Two plastic half-shells of an outdoor electronics housing meet on a flat seam, and this part keeps rain out between them. The lower half has a groove, 2.6 mm wide and 1.5 mm deep; the upper half is flat. Datum: centre line x = 0, y up. The groove's centre line runs 0.2 mm inside this outline: sides at x ±71, top at y 211, 45° flanks from (±71, 65.5) to a point at (0, −5.5). The point is rounded to 49 mm and the other corners to 10 mm. Ten screws close the seam, at most 70 mm apart. The housing sees −30 to +50 °C, is closed once in the factory and may be opened for repair. 100,000 a year.

A round cord suits a shallow groove: it seals on a narrow line, so thin plastic flanges between screws can close it. Silicone stays soft at −30 °C and recovers after years under load.

At 2 mm diameter the cord stands 0.5 mm out of the groove and is squeezed by 25%. Its section is 3.1 mm² in a groove of 3.9 mm², so the rubber has room to spread and doesn't force the shells apart.

I mould it as a closed ring in the groove's own outline. A cut length of cord would leave a joint to glue, and that is where it would leak. The ring also drops into place without stretching at the corners. The mould parts at the cord's middle, so the flash lies at the sides, away from the two lines that seal.

The model, in CadQuery:

```python
"""Shell gasket."""

import cadquery as cq

MODULE_W = 142
MODULE_TOP = 211
MODULE_TIP = -5.5
GASKET_D = 2
GASKET_AT = -0.2


def module_outline(grow):
    half = MODULE_W / 2
    points = [
        (0, MODULE_TIP),
        (half, MODULE_TIP + half),
        (half, MODULE_TOP),
        (-half, MODULE_TOP),
        (-half, MODULE_TIP + half),
    ]
    shape = cq.Wire.makePolygon([cq.Vector(x, y, 0) for x, y in points], close=True)
    corners = sorted(shape.Vertices(), key=lambda v: v.Y)[1:]
    shape = shape.fillet2D(10, corners)
    shape = shape.fillet2D(49, [min(shape.Vertices(), key=lambda v: v.Y)])
    if grow:
        shape = shape.offset2D(grow, "arc")[0]
    return shape


path = module_outline(GASKET_AT)
start = cq.Plane(origin=path.positionAt(0), xDir=(0, 0, 1), normal=path.tangentAt(0))
gasket = cq.Workplane(start).circle(GASKET_D / 2).sweep(path, transition="transformed")

result = gasket
```
